- The middle bone of a robot's finger, also used in its thumb. Eight a year.
- Datum: the pin that joins it to the bone before; the next joint's pin is 26 mm further on. Both pins are 3 mm and lie across the finger; both joints bend 0 to 90 degrees.
- Before it: a fork with an 8.4 mm slot. The first pin is fixed there, and this bone turns on it.
- After it: a tongue 8 mm thick and 7 mm in radius. The second pin is 18 mm long, with a knurl that must hold in this bone.
- Two tendons of 0.4 mm wire, with crimped ends, work the first joint: 7.4 mm of travel for 90 degrees, 47 N at peak.
- Two more go on to the next joint. Their 0.8 mm sheaths pass the first joint and end in 1.8 mm ferrules before the second.
- Fingers stand 24 mm apart.

Travel of 7.4 mm over a quarter turn means a tendon radius of 4.7 mm. Half the wire's thickness is 0.2 mm of that, so the root is an 8 mm tongue with a 9 mm pulley core formed in it. The ways for the wires are only 1 mm wide, which points to resin printing: it forms them cleanly, and eight pieces fit in one build.

Both crimps share a 2.4 mm pocket across the tongue, reached by a slit through the web. The groove round the pulley is 6.4 mm wide, so the next joint's sheaths pass beside the wires.

The body is 15 x 18 mm, which leaves 6 mm between neighbouring fingers. It ends in a fork with an 8.4 mm slot. Before that are stepped seats for the two ferrules; the bending tendon's seat leans 29 degrees to meet its pulley.

Pin holes are reamed: 3.05 mm in the tongue, which turns, and 3.0 in the fork, which grips the knurl.

CAD program (CadQuery, mm):

```python
"""Finger middle."""

import cadquery as cq

HORN_CORE = 9
HORN_R = HORN_CORE / 2 + 0.5
TENDON_HOLE, TENDON_SOCKET, CRIMP_POCKET, SEAT_BACK, SEAT_DEEP, FLEXOR_LEAN = 1, 1.9, 2.4, 13.5, 3, 29
TENDON_GROOVE, TENDON_WAY = 6.4, (5.4, 2.45)  # the sheaths of later joints pass either side of a joint's own tendons
PIN = 3
FINGER_W = 18
FINGER_T = 15
TONGUE = 8
LINKS = (36, 26, 24)


def tendon_line(e, socket):
    """In the piece before a joint, z runs along the flexor (1) or the extensor (-1) to the place where it meets the pulley."""
    seat = cq.Workplane("XY", origin=(e * HORN_R, 0, SEAT_DEEP - SEAT_BACK))
    line = seat.circle(TENDON_SOCKET / 2).extrude(-socket).union(seat.circle(TENDON_HOLE / 2).extrude(6))
    return line.rotate((0, 0, 0), (0, 1, 0), FLEXOR_LEAN) if e > 0 else line


def tendon_seats(channel):
    """What is cut away before a joint: stepped seats for its two ferrules, ways for the sheaths that go on, and a channel to them."""
    x, y = TENDON_WAY
    return (
        cq.Workplane("XY")
        .box(x + 1 - 3.2, 2 * y + 2, channel, centered=(False, True, False))
        .translate((-x - 1, 0, -SEAT_BACK - channel))
        .union(
            cq.Workplane("XY", origin=(0, 0, -SEAT_BACK))
            .pushPoints([(-x, -y), (-x, y)])
            .circle(1.8 / 2)
            .extrude(SEAT_BACK - FINGER_T / 2 + 1)
        )
        .union(tendon_line(-1, SEAT_DEEP + 1))
        .union(tendon_line(1, 9))
    )


def reamed(body, at, d, depth):
    return body.copyWorkplane(cq.Workplane("ZX", origin=at)).cskHole(d, round(d + 0.6, 1), 90, depth)


length = LINKS[1]
r = FINGER_T / 2
side = r - 0.5

link = (
    cq.Workplane("XZ")
    .moveTo(-side, r + 1)
    .lineTo(-side, 0)
    .threePointArc((0, -side), (side, 0))
    .lineTo(side, r + 1)
    .close()
    .extrude(TONGUE / 2, both=True)
)

groove = (
    cq.Workplane("XZ")
    .circle(FINGER_T)
    .circle(HORN_CORE / 2)
    .extrude(TENDON_GROOVE / 2, both=True)
    .cut(cq.Workplane("XY").box(6, TENDON_GROOVE + 2, r + 1, centered=(True, True, False)))
)
link = link.cut(groove)

# the groove goes on through the web as a slit, to a pocket for both tendons' crimps
slit = (
    cq.Workplane("XZ")
    .circle(HORN_CORE / 2 + TENDON_HOLE)
    .circle(HORN_CORE / 2)
    .extrude(TENDON_HOLE / 2, both=True)
)
pocket = cq.Workplane("XZ").center(0, HORN_R).circle(CRIMP_POCKET / 2).extrude(TONGUE / 2, both=True)
link = link.cut(slit).cut(pocket)

body = (
    cq.Workplane("XY", origin=(0, 0, r + 0.5))
    .box(FINGER_T, FINGER_W, length - r - 0.5, centered=(True, True, False))
    .edges("|Z")
    .fillet(3)
)
knuckle = cq.Workplane("XZ", origin=(0, 0, length)).circle(r).extrude(FINGER_W / 2, both=True)
fork = cq.Workplane("XY", origin=(0, 0, length - r - 0.3)).box(
    FINGER_T + 2, TONGUE + 0.4, 2 * r + 2, centered=(True, True, False)
)
seats = tendon_seats(max(length - SEAT_BACK - r, 1)).translate((0, 0, length))
link = link.union(body).union(knuckle).cut(fork).cut(seats)

link = reamed(link, (0, TONGUE / 2, 0), PIN + 0.05, TONGUE)
link = reamed(link, (0, FINGER_W / 2, length), PIN, FINGER_W)

result = link
```
